Design a shield that turns with a bearing's inner ring and throws off dust and water before they reach the rubber seal. All distances run outward from the ball plane. The shield sits on a ground land, 40.2 h6, whose end is rounded 1.5 mm. The outer ring's mouth is 54.8 mm across and ends at 9.5 mm; the seal's outer face lies at 7.8 mm, and its lip, bent on the land, reaches about 7.4 mm. On one side, screw holes in the land begin at 13.8 mm. The shaft runs at up to 1,500 rpm, and nothing else holds the shield in place. With one on each side of the bearing, the yearly number is 40,000.

The shield must grip the land by itself and run close to still parts without touching. I press it from 0.38 mm DC01 as a shallow channel, with collar and rim both turned inward, and blacken it.

The collar's bore is 40.1 mm within 0.05 mm. On an h6 land that is 0.03 to 0.15 mm tight. A plain bent collar would vary more, so a second stroke irons it on a ground pilot. I estimate at least 55 N of grip, to be tested.

The rim is 54 mm across and runs inside the outer ring's mouth with a 0.4 mm gap. With the outer face at 9.8 mm, the 1.4 mm rim reaches in to 8.4 mm, 0.6 mm from the seal. Dirt must pass this narrow, turning gap.

The collar is 1.9 mm deep and ends at 7.9 mm, about 0.5 mm short of the bent lip.

CAD program (build123d, mm):

```python
"""Slinger. A shallow channel: origin on its outer face, collar and rim point into the bearing."""

from build123d import *

INNER_D = 40.2
SLINGER_T = 0.38
SLINGER_D = 54
COLLAR_H, RIM_H, SLINGER_BEND_R, COLLAR_TIGHT = 1.9, 1.4, 0.4, 0.1


def at_height(sketch, y):
    return [v for v in sketch.vertices() if abs(v.Y - y) < 1e-3]


bore, rim, t = (INNER_D - COLLAR_TIGHT) / 2, SLINGER_D / 2, SLINGER_T
with BuildPart() as slinger:
    with BuildSketch(Plane.XZ) as section:
        Polygon((bore, 0), (bore, -COLLAR_H), (bore + t, -COLLAR_H), (bore + t, -t), (rim - t, -t), (rim - t, -RIM_H), (rim, -RIM_H), (rim, 0), align=None)
        fillet(at_height(section, 0), SLINGER_BEND_R + t)
        fillet(at_height(section, -t), SLINGER_BEND_R)
    revolve(axis=Axis.Z)

result = slinger.part
```
